This is the visible part of a compass needle, read against a ring of 1° divisions that are 0.46 mm apart at the ring's 52.6 mm bore. Measured from the needle's axis and the pointer's underside, it sits on an 8 mm boss with two lugs, 2 mm wide, 0.8 deep and 0.4 high, at opposite edges; a cap with an 8 mm flange and a 4.03 mm spigot clamps it from above, and the scale's face is at 0.5 mm. A 3 mm balance weight is glued under the south arm at radius 21.3. The user must tell north from south at a glance. It must be light and non-magnetic, and the yearly need is 4,000.

Aluminium sheet is light and non-magnetic, and at 0.5 mm thick it brings the top level with the scale, which avoids parallax. Laser cutting gives the whole outline.

The tips end at radius 25.7, which leaves 0.6 mm to the ring. They are 0.4 mm wide there, less than one division. The arms are 1.8 mm wide, to save weight, and each widens to a 4.2 mm pad at radius 21.3; the south one is the seat for the weight.

Two slots, 2 mm wide, fit the lugs without side play, so the pointer can't turn on its boss. The 4.23 mm hole clears the cap's spigot, which leaves the lugs to locate it. The sheet is anodised black and then engraved with a bright line on each arm, 4.6 mm long for north and 2.2 mm for south.

The part in OpenSCAD (millimetres):

```openscad
// Pointer.

$fn = 96;

TICK_ANGLE = 60;
TICK_DEEP = 0.15;
HUB_D = 8;
POINTER_R = 25.7;
POINTER_W = 1.8;
POINTER_T = 0.5;
PAD_R = 21.3;
PAD_D = 4.2;
BOSS_D = 4;
LUG_W = 2;
LUG_DEEP = 0.9;  // slots for the boss's lugs, 0.1 deeper than the lugs
PRESS = 0.03;
PLAY = 0.2;

// A vee groove under z = 0, along +x.
module vee(length, deep, angle) {
    half = deep * tan(angle / 2);
    rotate([90, 0, 90])
        linear_extrude(length)
            polygon([[0, -deep], [2 * half, deep], [-2 * half, deep]]);
}

POINTER_TICKS = [[0, PAD_R - 1.2, POINTER_R - 1], [180, PAD_R + 1.2, POINTER_R - 1]];  // the longer line marks north

module tips() {
    for (m = [0, 1])
        mirror([m, 0])
            polygon([[PAD_R + 0.8, -1.9], [POINTER_R, -0.2], [POINTER_R, 0.2], [PAD_R + 0.8, 1.9]]);
}

module pads() {
    for (x = [-PAD_R, PAD_R])
        translate([x, 0]) circle(d = PAD_D);
}

module lugs() {
    for (y = [-HUB_D / 2, HUB_D / 2])
        translate([0, y]) square([LUG_W, 2 * LUG_DEEP], center = true);
}

module bore() {
    circle(d = BOSS_D + PRESS + PLAY);
}

module pointer() {
    difference() {
        linear_extrude(POINTER_T)
            difference() {
                union() {
                    circle(d = HUB_D);
                    square([2 * PAD_R, POINTER_W], center = true);
                    pads();
                    tips();
                }
                lugs();
                bore();
            }

        for (t = POINTER_TICKS)
            rotate([0, 0, t[0]])
                translate([t[1], 0, POINTER_T])
                    vee(t[2] - t[1], TICK_DEEP, TICK_ANGLE);
    }
}

pointer();
```
